The first wheel after the motor in a servo gearbox, and the fastest one: some 5,000 rpm, reversing constantly, in grease. Heights are from the thrust face below, in mm.

- Motor pinion: module 0.3, 10 teeth, shift +0.4, 20°, brass; centre distance 9; teeth from -0.7 to 1.7.
- The motor gives up to 20 mN m, so this wheel passes on 0.1 N m.
- It is fixed on the end of a steel pinion: module 0.3, 13 teeth, shift +0.5, turned down to 4.2 across over a length of 0.9. The pinion's end is at 0.05.
- Room: 15.6 across; the next wheel turns overhead at 1.45 and can sink by 0.1, a rotating hub passes at 1.5 and can sink by 0.15, and the gear can float by 0.25, up from the thrust face.
- 5,000 a year.

The tooth load is only 20 / 1.5 = 13 N, so this wheel needn't be steel. 7075-T6 has about a third of steel's mass, and a disc this thin would be prone to distort in case-hardening. Hard anodising gives the flanks a wearing surface.

At module 0.3 the 9 mm centres hold 60 teeth, which leaves 50 for the wheel. A shift of -0.4 balances the pinion's and brings the tips to 15.36 mm, inside the 15.6 mm room. The face is 0.9 mm, the length of the pinion's stub, and lies 0.5 mm under the next wheel and 0.55 mm under the hub, or 0.2 mm under either with all end play taken up.

The disc is too thin to hold a plain press fit with confidence. Its hole is broached to the stub's 13-tooth shape with 0.02 mm of interference, so the teeth carry the torque. The wheel is then hobbed on that hole. Its teeth are cut 0.06 mm thin, because the coating takes up part of the backlash. The hole is plugged during anodising and stays bare: a coating there would raise the interference from 0.02 to about 0.045 mm.

The model, in CadQuery:

```python
"""Wheel 1. z = 0 is its underside, 0.05 above the thrust face."""

from math import acos, cos, pi, radians, sin, tan
import cadquery as cq


class Teeth:
    def __init__(self, module, count, shift, backlash, angle=20):
        self.module = module
        self.count = count
        self.shift = shift
        self.backlash = backlash
        self.angle = angle

    @property
    def pitch_d(self):
        return self.module * self.count

    @property
    def tip_d(self):
        return self.pitch_d + 2 * self.module * (1 + self.shift)

    @property
    def root_d(self):
        return self.tip_d - 4.5 * self.module


WHEEL_1 = Teeth(0.3, 50, -0.4, 0.06)
PINION_1 = Teeth(0.3, 13, 0.5, 0.015)
STUB_1 = 4.2
PRESS = 0.02
WHEEL_1_FACE = 0.9


def toothed(teeth, tip_d=None, thinner=0.0):
    """An involute gear's outline, out to tip_d; the first tooth points along +x."""
    angle, pitch = radians(teeth.angle), 2 * pi / teeth.count
    base, root, tip = teeth.pitch_d / 2 * cos(angle), teeth.root_d / 2, (tip_d or teeth.tip_d) / 2
    thick = teeth.module * (pi / 2 + 2 * teeth.shift * tan(angle)) - teeth.backlash - thinner
    foot = root + 0.3 * teeth.module  # where the round root meets the flank
    radii = [foot + (tip - foot) * k / 5 for k in range(6)]

    def polar(r, turn):
        return r * cos(turn), r * sin(turn)

    def flank(r, tooth, side):
        roll = acos(min(base / r, 1))
        return polar(r, tooth * pitch + side * (thick / teeth.pitch_d + tan(angle) - angle - tan(roll) + roll))

    outline = cq.Workplane("XY")
    for k in range(teeth.count):
        outline = (
            outline.spline([flank(r, k, -1) for r in radii])
            .threePointArc(polar(tip, k * pitch), flank(tip, k, 1))
            .spline([flank(r, k, 1) for r in reversed(radii)])
            .threePointArc(polar(root, (k + 0.5) * pitch), flank(foot, k + 1, -1))
        )
    return outline.close()


def stub_socket(teeth, stub):
    """The toothed hole in a wheel, a press fit on its pinion's stub."""
    return toothed(teeth, stub - PRESS, PRESS)


teeth = WHEEL_1
face = WHEEL_1_FACE
socket = stub_socket(PINION_1, STUB_1)

result = toothed(teeth).extrude(face).cut(socket.extrude(face))
```
